We need 100,000 a year of the cover for a push-together toy rover's middle, which closes over its gear unit and carries a swivelling mast. Positions run back from the nose joint (x), from the centreline (y) and up from the floor (z): the belly offers four sockets for 2.0 mm pegs, 3.2 mm deep from z 8.6, at x 13, y ±11.8 and x 23.5, y ±10.4; the nose brings 2.0 mm pegs, 2.4 mm long, at x 0.3, y ±6.45, z 25.7, and the tail 3.0 mm pegs, 2.8 mm long, at x 39.6, y ±9.6, z 14.3. The mast stands at x 7.1 with a 9.1 mm shoulder at z 27, a 6.8 mm spigot down to z 23.85, with the nose's fork in a groove below it, and a 24° wide, 1.3 mm deep key under the shoulder, and turns 90° each way; the gear unit reaches z 22.1 and, 11.8 mm wide, back to x 39.2, and its bearing tubes, topped at z 9.35 at x 32.3, must be held down and take a 20 N press on the roof.

A thin shell with many fittings inside suits injection moulding, in ABS with a 1.0 mm roof and sides up to about 2 mm thick. The sides are widest at z 13.5, where the mould parts. Below that they tuck in, most of all toward the tail, so the inside has to narrow with them. With an inside half width of 11.1 mm at x 42 in `COVER_ROWS`, their lower edge would thin behind x 31 from 0.7 mm to about 0.3 mm at the rear wall, which may not fill and chips easily. It is 10.4 mm there, which leaves over 0.6 mm.

The mast gets a 9.3 mm recess down to its seat at z 27 and a 7.0 mm bore below it, 3.15 mm long, so it turns with 0.2 mm of play. A track for the key runs round 204°. Less the key's 24°, that leaves 180° of swing, and the track's ends are the stops.

Four 2.8 mm posts carry the pegs for the belly. Two more, 2.2 mm at their tips, end 0.1 mm above the bearing tubes. A 20 N press straight over one of them puts up to 20 N on it, or 5.3 MPa on its 3.8 mm² section, far below the yield of ABS at about 40 MPa. The sockets for nose and tail have three crush ribs each, which yield before the bosses split. The grooves along the foot of the raised spine are for looks. They cut up to 1.1 mm in under its sides, so the mould needs a slide from each side for them, besides those from front and rear for the sockets.

The model, in CadQuery:

```python
"""Middle cover."""

import cadquery as cq
from math import radians, tan

WALL = 1.0
THIN = 1.0  # ribs and bosses
DRAFT = 1.0
LEAN = tan(radians(DRAFT))
LEAD_IN = 0.3
PEG_D, PEG_LENGTH = 2.0, 2.8  # body pegs
CRUSH, RIB_ROOM = 0.15, 0.1  # a peg's interference on the ribs of its socket and its play between them, on the diameter
RIB_LAND = 0.05  # taken off a rib's crest. A rib yields at about 9 N a millimetre, which keeps the boss under 20 MPa
POST_D, SOCKET_D = 2.8, 4.0  # posts that carry the pegs, and the bosses that take them
SHELL_LEAN = tan(radians(0.7))  # draft of the seams
SEAM_EDGE = 0.35
FAR = 60  # reach of cutting bodies
WHEEL_D = 14.6
AXLE_Z = WHEEL_D / 2
REAR_X = 32.3
CABIN_TOP = 31
ROOF_EDGE = 1.2
TIE_Y = 6.45
TIE_Z = 25.7
TIE_LENGTH = 2.4
COVER_END, WAIST_Z = 39.6, 13.5  # the sides are widest at the waist
SHOULDER = [(17.65, WAIST_Z), (17.55, 15.4), (17.35, 17), (16.8, 18.2), (15.5, 18.85), (13, 19.3), (9, 19.65), (0, 19.85)]
COVER_ROWS = [(-2, 17.7, 15.7, 19.7, 0.8), (9, 17.55, 16, 19.45, 1.1), (20, 16.9, 15.5, 19, 2.2), (31, 15.5, 13.8, 18.3, 5), (42, 13.3, 10.4, 17.3, 9)]  # x, half width outside and inside, height, tuck under the waist. The last inside width keeps the lower edge over 0.6 mm thick
SPINE_PLAN = [(-2, 10.4), (20, 9.9), (42, 8.0)]  # half widths at SPINE_FOOT
SPINE_FOOT, SPINE_LEAN = 16, 2.3
SPINE_PROFILE = [(-2, 28.9), (7, 28.5), (15, 27.3), (23, 25.1), (31, 22), (42, 16.6)]
SPINE_ROOM = [(-2, 7.8), (20, 7.6), (42, 6.6)]
SKIRT = [(5.9, 10.9), (COVER_END, 9.3)]  # lower edge
SKIRT_TAB = [(3.2, 2.9), (5.7, 6.6)]
WING_GROOVE, WING_GROOVE_Y = [(-2, 20.6), (19.4, 20)], 8.6  # groove along the foot of the spine
COVER_PEGS, COVER_PEG_Z, COVER_POST_TOP = [(13, 11.8), (23.5, 10.4)], 8.6, 18.2
POD_WAIST = 14.3
TAIL_PLUG_Y, TAIL_PEG_D = 9.6, 3
MAST_X = 7.1
MAST_SEAT = 27
MAST_D = 9.1
MAST_BORE, MAST_PLAY, SEAT_UNDER = 7, 0.2, 23.85  # bearing in the cover
MAST_HOLE = MAST_D + MAST_PLAY
SWIVEL, KEY_ANGLE, KEY_HEIGHT = 90, 24, 1.3  # the key under the mast's shoulder
CASE_DEPTH = 8.3
LID_DEPTH = 3.5
TUBE_D = 4.2


def both_hands(half):
    """Points (y, z) of one side, continued round the other."""
    return [(-y, z) for y, z in reversed(half) if y] + list(half)


def across(points, y0=-FAR, y1=FAR):
    """A side outline, extruded from y0 to y1."""
    return cq.Workplane("XZ", origin=(0, y0, 0)).polyline(points).close().extrude(y0 - y1)


def block(xs, ys, root, tip, draft=DRAFT):
    """A block that has these sizes at the height of its root and narrows toward its tip."""
    (x0, x1), (y0, y1), less = sorted(xs), sorted(ys), abs(tip - root) * tan(radians(draft))
    return (
        cq.Workplane("XY", origin=((x0 + x1) / 2, (y0 + y1) / 2, root))
        .rect(x1 - x0, y1 - y0)
        .workplane(offset=tip - root)
        .rect(x1 - x0 - 2 * less, y1 - y0 - 2 * less)
        .loft(ruled=True)
    )


def about(middle, size):
    return middle - size / 2, middle + size / 2


def turned(profile, at):
    """A profile (radius, height), revolved about an upright axis."""
    return cq.Workplane("XZ", origin=(*at, 0)).polyline(profile).close().revolve(360, (0, 0, 0), (0, 1, 0))


def post(at, d, tip, root, draft=DRAFT):
    """A round post with diameter d at its tip, which widens toward its root."""
    return turned([(0, tip), (d / 2, tip), (d / 2 + abs(root - tip) * tan(radians(draft)), root), (0, root)], at)


def peg(at, d, root, tip, lead=LEAD_IN):
    """A straight peg with a lead-in."""
    outward = lead if tip > root else -lead
    return turned([(0, root), (d / 2, root), (d / 2, tip - outward), (d / 2 - lead * 0.7, tip), (0, tip)], at)


def bore(at, d, mouth, floor, lead=0.2):
    """A straight hole with a lead-in."""
    inward = lead if floor > mouth else -lead
    return turned([(0, mouth), (d / 2 + lead, mouth), (d / 2, mouth + inward), (d / 2, floor), (0, floor)], at)


def rib(mouth, floor):
    """A crush rib with its crest on the z axis and its root toward +x. It rises from the mouth of its hole."""
    inward = 2 * LEAD_IN if floor > mouth else -2 * LEAD_IN
    sections = []
    for z, back in ((mouth, LEAD_IN), (mouth + inward, 0), (floor, 0)):
        half = (1 - back) * tan(radians(30))
        sections.append(cq.Wire.makePolygon([(back, 0, z), (1, -half, z), (1, half, z)], close=True))
    return cq.Workplane(obj=cq.Solid.makeLoft(sections, True))


def socket(d, mouth, floor):
    """A hole for a round peg of that diameter. Three crush ribs take up the scatter of the sizes, so the boss doesn't split."""
    hole = bore((0, 0), d + RIB_ROOM, mouth, floor)
    crest = rib(mouth, floor).translate(((d - CRUSH) / 2 - RIB_LAND, 0, 0))
    for angle in (0, 120, 240):
        hole = hole.cut(crest.rotate((0, 0, 0), (0, 0, 1), angle))
    return hole.union(post((0, 0), d - CRUSH, floor, mouth, 0))  # the ribs' lands lie on one diameter, which a plug gauge checks


def lengthwise(body, y, z):
    """Lays a shape that was built along z along x."""
    return cq.Workplane(obj=body.val().moved(cq.Plane.named("YZ", (0, y, z)).location))


def pairs(places):
    return [(x, side * y) for x, y in places for side in (-1, 1)]


def under_profile(profile, depth=0):
    """All that lies under a roof line, or under its parallel at that depth."""
    points = [cq.Vector(*p) for p in profile]
    if depth:
        line = cq.Edge.makeSpline(points)
        steps = [k / 12 for k in range(13)]
        points = [line.positionAt(t) + line.tangentAt(t).cross(cq.Vector(0, 0, 1)) * depth for t in steps]
    return (
        cq.Workplane("XZ")
        .spline(points)
        .lineTo(points[-1].x, 0)
        .lineTo(points[0].x, 0)
        .close()
        .extrude(FAR / 3, both=True)
    )


def up_to_seam(body):
    """A body cut off at the nose seam, with a rounded edge there."""
    # All that lies behind the nose seam, which opens upward for draft
    behind = across([(FAR, 0), (0, 0), ((CABIN_TOP + 1) * SHELL_LEAN, CABIN_TOP + 1), (FAR, CABIN_TOP + 1)])
    return body.intersect(behind).faces("<X").edges("not <Z").fillet(SEAM_EDGE)


def shoulder_section(x, outside, inside, top, tuck, wall):
    """The cover's section without the spine. Outside it tucks in under the waist; inside it falls with draft."""
    (wide, _), (_, high), foot = SHOULDER[0], SHOULDER[-1], SKIRT_TAB[0][1] - 1
    half = outside + (inside - outside) * wall / WALL
    arch = both_hands([(y * half / wide, WAIST_Z + (z - WAIST_Z) * (top - wall - WAIST_Z) / (high - WAIST_Z)) for y, z in reversed(SHOULDER)])
    section = cq.Workplane("YZ", origin=(x, 0, 0)).spline(arch, tangents=[(0.04, 1), (0.04, -1)])
    if wall:
        toe = half + (WAIST_Z - foot) * LEAN
        section = section.lineTo(toe, foot).lineTo(-toe, foot).close()
    else:
        toe = half - tuck
        bulge, middle = half - tuck * 0.34, (WAIST_Z + foot) / 2
        section = (
            section.threePointArc((bulge, middle), (toe, foot))
            .lineTo(-toe, foot)
            .threePointArc((-bulge, middle), (-half, WAIST_Z))
            .close()
        )
    return section.val()


def shoulders(wall=0.0):
    return cq.Workplane(obj=cq.Solid.makeLoft([shoulder_section(*row, wall) for row in COVER_ROWS]))


def boat(z, side, less=0.0):
    """A plan with a square bow and stern, and arcs for sides."""
    (x0, y0), (x1, y1), (x2, y2) = [(x, y - less) for x, y in side]
    return (
        cq.Workplane("XY", origin=(0, 0, z))
        .moveTo(x0, -y0)
        .threePointArc((x1, -y1), (x2, -y2))
        .lineTo(x2, y2)
        .threePointArc((x1, y1), (x0, y0))
        .close()
        .val()
    )


def spine(wall=0.0):
    if wall:
        plans = [boat(SPINE_FOOT - 2, SPINE_ROOM, wall - WALL), boat(CABIN_TOP, SPINE_ROOM, wall - WALL + 0.6)]
    else:
        plans = [boat(SPINE_FOOT - 2, SPINE_PLAN, -0.3), boat(CABIN_TOP, SPINE_PLAN, SPINE_LEAN)]
    body = cq.Workplane(obj=cq.Solid.makeLoft(plans, True)).intersect(under_profile(SPINE_PROFILE, wall))
    if not wall:
        body = body.edges().filter(lambda e: e.BoundingBox().xlen > 10 and e.Center().z > SPINE_FOOT + 2).fillet(ROOF_EDGE)
    return body


def cover_side():
    """The cover's side outline: the tab, the skirt and the tail seam."""
    seam = [(COVER_END - abs(z - WAIST_Z) * SHELL_LEAN, z) for z in (SKIRT[1][1], WAIST_Z, CABIN_TOP)]
    return across([(-1, SKIRT_TAB[0][1]), *SKIRT_TAB, SKIRT[0], *seam, (-1, CABIN_TOP)])


def sector(radius, z0, z1, angle):
    """A slice of a disc on the mast's axis, centred toward the tail."""
    return (
        cq.Workplane("XZ")
        .polyline([(0, z0), (radius, z0), (radius, z1), (0, z1)])
        .close()
        .revolve(angle, (0, 0, 0), (0, 1, 0))
        .rotate((0, 0, 0), (0, 0, 1), -angle / 2)
        .translate((MAST_X, 0, 0))
    )


hump = up_to_seam(spine())
for side in (-1, 1):
    hump = hump.cut(across([*WING_GROOVE, (WING_GROOVE[1][0], 0), (WING_GROOVE[0][0], 0)], side * WING_GROOVE_Y, side * FAR))

room = (
    shoulders(WALL)
    .union(spine(WALL))
    .cut(across([(COVER_END - THIN + 0.1, 0), (FAR, 0), (FAR, CABIN_TOP), (COVER_END - THIN + 0.1 - CABIN_TOP * SHELL_LEAN, CABIN_TOP)]))  # rear wall
    .cut(post((MAST_X, 0), MAST_HOLE + 2 * THIN, SEAT_UNDER, CABIN_TOP))  # seat and bearing of the mast
)
for side in (-1, 1):  # bosses for the pegs of the nose and the tail
    room = room.cut(block((-FAR, TIE_LENGTH + 0.6 + WALL), (side * (TIE_Y - SOCKET_D / 2), side * FAR), SEAT_UNDER, CABIN_TOP, -0.6))
    room = room.cut(block((COVER_END - PEG_LENGTH - WALL - 0.4, FAR), (side * (TAIL_PLUG_Y - TAIL_PEG_D / 2 - THIN - 0.3), side * FAR), CABIN_TOP, POD_WAIST - TAIL_PEG_D / 2 - THIN))

cover = up_to_seam(shoulders()).union(hump).intersect(cover_side()).cut(room)
for at in pairs(COVER_PEGS):
    cover = cover.union(post(at, POST_D, COVER_PEG_Z, COVER_POST_TOP, 0.6))
    cover = cover.union(peg(at, PEG_D, COVER_PEG_Z, COVER_PEG_Z - PEG_LENGTH))
for at in pairs([(REAR_X, TAIL_PLUG_Y)]):  # hold the gear case down by its axle tubes
    cover = cover.union(post(at, POST_D - 0.6, AXLE_Z + TUBE_D / 2 + 0.05, COVER_POST_TOP - 0.8, 0.6))
cover = (
    cover.cut(block((COVER_END - 2 * WALL, FAR), about(0, CASE_DEPTH + LID_DEPTH + 0.8), 0, WAIST_Z - 1.5))  # room for the gear case
    .cut(post((MAST_X, 0), MAST_HOLE, MAST_SEAT, CABIN_TOP))
    .cut(bore((MAST_X, 0), MAST_BORE, MAST_SEAT, SEAT_UNDER, LEAD_IN))
)
track = MAST_SEAT - KEY_HEIGHT - MAST_PLAY
cover = cover.cut(  # track of the mast's key, with a lead-in at the edge of its floor
    post((MAST_X, 0), MAST_HOLE - 0.1, track, MAST_SEAT, 0)
    .union(bore((MAST_X, 0), MAST_BORE - 0.1, track, SEAT_UNDER, 0.45))
    .intersect(sector(MAST_HOLE, SEAT_UNDER, MAST_SEAT, 2 * SWIVEL + KEY_ANGLE))
)
for side in (-1, 1):
    cover = cover.cut(lengthwise(socket(PEG_D, TIE_Z * SHELL_LEAN - 0.02, TIE_LENGTH + 0.6), side * TIE_Y, TIE_Z))
    cover = cover.cut(lengthwise(socket(TAIL_PEG_D, COVER_END, COVER_END - PEG_LENGTH - 0.2), side * TAIL_PLUG_Y, POD_WAIST))

result = cover
```
